Needed: the upper half of a toy quadcopter's body, 100,000 a year. It closes the electronics in and forms the roof of four sockets for plug-in arms. Heights count from the joint with the lower half.

- Lower half's outline: four faces 29 mm wide, 67.5 mm from the centre on the diagonals, joined by hollow arcs that come in to 42 mm. On the front arc, at +y, a nose of 16 mm radius stands 0.7 mm proud. Tongues 1.2 mm high rise inside the arcs.
- Screws, 1.4 × 4 mm, come from below. Their seats end at z = −2.7. From each face they lie 21.5 mm in and 12 mm to either side, and 3.7 mm in and 10.6 mm to either side.
- Arm plug: 16 mm wide, top at z = 4.3, with side barbs 0.65 mm proud up to z = 3.7. Ramps at its root rise to z = 4.48 in the mouth. Spring leaves on the lower half, up to z = 4.4, catch the barbs.
- Contact boards 6.4 mm high stand on edge 21 to 22 mm behind each face, centred on the joint.
- Connectors within 30 mm of the centre reach z = 5.6.
- A hard landing pushes a plug up at the mouth with 33 N.

The load that matters is 33 N prying one mouth open, so the shell has to be tied down close to it. I mould it in ABS with 0.9 mm walls, drawn straight off its core.

Sixteen bosses, 2.8 mm across at the tip, reach down to the screw seats. The two beside each mouth are joined by ribs to the walls and to each other across the roof, so the lift goes into the screws and does not bend the thin roof alone.

The flat roof is 6.2 mm high outside and 5.3 mm inside, too low for the connectors. A shallow dome, 7 mm high, gives them room and stiffens the middle.

In each socket two rails guide the plug with 0.15 mm of play. Two ramps press on its nose by 0.03 mm, and the ramps at its root press as far into the mouth's roof, which stops rattle at both ends. Short ribs end 0.1 mm above the contact board and keep it in its slot. The mouth is cut wider at the sides to let the barbs in.

The model, in CadQuery:

```python
"""Body top."""

import math
import cadquery as cq

# heights count from the seam between the two halves of the housing
WALL = 0.9
DRAFT = 1.0
RIB_DRAFT = 0.6
PLAY = 0.15
SCREW_D = 1.4
PILOT_D = 1.1
SHORT_SCREW = 4
ARM_ANGLES = (135, 45, -45, -135)
FACE_R, FACE_W, WAIST_R = 67.5, 29, 42
BODY_HALF = 6.2
BODY_SLOPE, BODY_EDGE = 8, 1.6  # slope of the hollow sides, edge radius
DOME_R = 36
DOME_H = 7
NOSE_R, NOSE_PROUD = 16, 0.7
BODY_SCREW_X, BODY_SCREW_Y, BODY_SCREW_Z = -21.5, 12, -3.6  # from a socket face
MOUTH_SCREW_X, MOUTH_SCREW_Y = -3.7, 10.6  # two more beside each mouth, where a landing pries the shells apart
ROOT_Z = BODY_HALF - WALL / 2  # where ribs and bosses start in the wall
CORNER_X, CORNER_Y = (FACE_R + FACE_W / 2) / math.sqrt(2), (FACE_R - FACE_W / 2) / math.sqrt(2)
SIDE_R = (CORNER_Y**2 + (CORNER_X - WAIST_R) ** 2) / (2 * (CORNER_X - WAIST_R))
PLUG_L, PLUG_W = 17, 16
PLUG_HALF = 4.3
BARB_PROUD = 0.65
BARB_Z, BARB_H = 2.2, 1.5  # high on the plug, so that the leaves bend over a long arm
RAIL_Y, RAIL_W = 4.6, 0.8
RAMP_YS, RAMP_L, RAMP_LAND, RAMP_GRIP = (6.4, 7.4), 2.2, 1.5, 0.03  # ramps at nose and shoulder wedge the seated plug
SOCKET_Y, SOCKET_Z = PLUG_W / 2 + PLAY, PLUG_HALF + PLAY
STRIP_PROUD = 2
BAR_H = 2
PCB_T = 0.8
CONTACT_H = 6.4
SOCKET_BOARD_X = -PLUG_L - STRIP_PROUD - 0.2 - BAR_H


def tan(degrees):
    return math.tan(math.radians(degrees))


def post(x, y, root, tip, d, draft=RIB_DRAFT):
    """A round boss or cored hole along z, d across at its tip and wider toward its root."""
    length = abs(tip - root)
    plane = cq.Plane(origin=(x, y, root), xDir=(0.6, 0.8, 0), normal=(0, 0, tip - root))
    if not draft:
        return cq.Workplane(plane).circle(d / 2).extrude(length)
    cone = cq.Solid.makeCone(d / 2 + length * tan(draft), d / 2, length)
    return cq.Workplane(obj=cone.moved(cq.Location(plane)))


def rib(xs, ys, root, tip, draft=RIB_DRAFT):
    """A rib or pocket along z that spans xs and ys at its tip and is wider toward its root."""
    length = abs(tip - root)
    grow = length * tan(draft)
    plane = cq.Plane(origin=(sum(xs) / 2, sum(ys) / 2, root), xDir=(1, 0, 0), normal=(0, 0, tip - root))
    return (
        cq.Workplane(plane)
        .rect(abs(xs[1] - xs[0]) + 2 * grow, abs(ys[1] - ys[0]) + 2 * grow)
        .extrude(length, taper=draft)
    )


def both(*ys):
    """A span across and its mirror image."""
    return [ys, tuple(-y for y in ys)]


def group(parts):
    """Several parts on one stack."""
    return cq.Workplane().newObject([part.val() for part in parts])


SOCKETS = [cq.Location((0, 0, 0), (0, 0, 1), angle) * cq.Location((FACE_R, 0, 0)) for angle in ARM_ANGLES]
BODY_SCREWS = [
    (socket * cq.Location((x, way * y, 0))).toTuple()[0][:2]
    for x, y in ((BODY_SCREW_X, BODY_SCREW_Y), (MOUTH_SCREW_X, MOUTH_SCREW_Y))
    for socket in SOCKETS
    for way in (-1, 1)
]


def at_sockets(parts):
    """The same parts at each of the four sockets."""
    return cq.Workplane().newObject([part.val().moved(socket) for socket in SOCKETS for part in parts])


def hull(inset=0):
    """The upper half of the body as a solid, or with an inset the room in it."""
    start, height = -inset, BODY_HALF - inset
    side_r = SIDE_R + inset / math.cos(math.radians(BODY_SLOPE))
    side = cq.Solid.makeCone(side_r - 2 * tan(BODY_SLOPE), side_r + 8 * tan(BODY_SLOPE), 10)
    sides = (
        cq.Workplane("XY", origin=(0, 0, -2))
        .polarArray(WAIST_R + SIDE_R, 0, 360, 4)
        .eachpoint(lambda loc: side.moved(loc), useLocalCoordinates=True)
    )
    # the four socket faces
    faces = (
        cq.Workplane("XY", origin=(0, 0, start))
        .polygon(4, 2 * math.sqrt(2) * (FACE_R - inset))
        .extrude(2 * BODY_HALF, taper=DRAFT)
    )
    half = (
        cq.Workplane("XY", origin=(0, 0, start))
        .circle(FACE_R + 10)
        .extrude(height - start)
        .cut(sides)
        .faces(">Z")
        .edges()
        .filter(lambda e: e.Length() > 50)
        .fillet(BODY_EDGE - inset)
        .intersect(faces)
    )
    if not inset:
        nose_slope = BODY_SLOPE + 13
        half = half.union(post(0, WAIST_R + NOSE_PROUD - NOSE_R, 0, 5, 2 * (NOSE_R - 5 * tan(nose_slope)), nose_slope))
    sphere_r = (DOME_R**2 + DOME_H**2) / (2 * DOME_H)
    dome = cq.Workplane("XY", origin=(0, 0, BODY_HALF + DOME_H - sphere_r)).sphere(
        sphere_r - inset,
        angle1=math.degrees(math.asin((sphere_r - DOME_H - 1.5) / (sphere_r - inset))),
    )
    return half.union(dome)


def mouths():
    """The four socket mouths in the shell, with the ways for the barbs."""
    mouth = rib((-WALL - 0.4, 1), (-SOCKET_Y, SOCKET_Y), -1, SOCKET_Z)
    way = rib((-WALL - 0.2, 0.7), (-SOCKET_Y - BARB_PROUD, SOCKET_Y + BARB_PROUD), -1, BARB_Z + BARB_H + 0.3)
    return at_sockets([mouth, way])


def rails():
    """The two rails of one socket half that carry the plug in, and the two ramps that wedge its nose."""
    top_x, seat_z = RAMP_LAND + 0.3 - PLUG_L, PLUG_HALF - RAMP_GRIP
    slope = (
        cq.Workplane("XZ")
        .polyline([
            (-PLUG_L - 1, seat_z),
            (top_x, seat_z),
            (top_x + 2 * RAMP_L, seat_z + 1),
            (top_x + 2 * RAMP_L, 7),
            (-PLUG_L - 1, 7),
        ])
        .close()
        .extrude(20, both=True)
    )
    ramps = [
        rib((-PLUG_L, top_x + RAMP_L - 0.3), ys, ROOT_Z, 4).intersect(slope)
        for ys in both(RAMP_YS[0], SOCKET_Y + 0.2)
    ]
    return ramps + [
        rib((-PLUG_L, -WALL / 2), ys, ROOT_Z, SOCKET_Z) for ys in both(RAIL_Y - RAIL_W / 2, RAIL_Y + RAIL_W / 2)
    ]


def mouth_ties():
    """Ribs in the upper shell from the two bosses beside a mouth to the walls, and across the roof between them."""
    x, y = MOUTH_SCREW_X, MOUTH_SCREW_Y
    ties = [rib((x, -WALL / 2), ys, ROOT_Z, 0.5) for ys in both(y - 0.35, y + 0.35)]
    mid_wall = hull(WALL / 2).rotate((0, 0, 0), (0, 0, 1), -ARM_ANGLES[0]).translate((-FACE_R, 0, 0))
    ties += [
        rib((x - 0.35, x + 0.35), ys, BODY_HALF, 0.5).intersect(mid_wall)
        for ys in both(y, FACE_W / 2 - WALL + 0.1)
    ]
    return ties + [rib((x - 0.35, x + 0.35), (-y, y), ROOT_Z, SOCKET_Z + 0.1)]


board_x = (SOCKET_BOARD_X - PCB_T - 0.9, SOCKET_BOARD_X + 0.9)
keepers = [rib(board_x, ys, ROOT_Z, CONTACT_H / 2 + 0.1) for ys in both(5.4, 6.2)]
fittings = rails() + keepers + mouth_ties()
bosses = [post(x, y, ROOT_Z, BODY_SCREW_Z + WALL, 2 * SCREW_D, DRAFT) for x, y in BODY_SCREWS]
pilots = [post(x, y, BODY_SCREW_Z, BODY_SCREW_Z + SHORT_SCREW, PILOT_D, 0) for x, y in BODY_SCREWS]
pilot_ends = [post(x, y, BODY_SCREW_Z + SHORT_SCREW, BODY_HALF - 2, PILOT_D - 0.1) for x, y in BODY_SCREWS]

result = (
    hull()
    .cut(hull(WALL))
    .union(at_sockets(fittings))
    .cut(mouths())
    .union(group(bosses))
    .cut(group(pilots))
    .cut(group(pilot_ends))
)
```
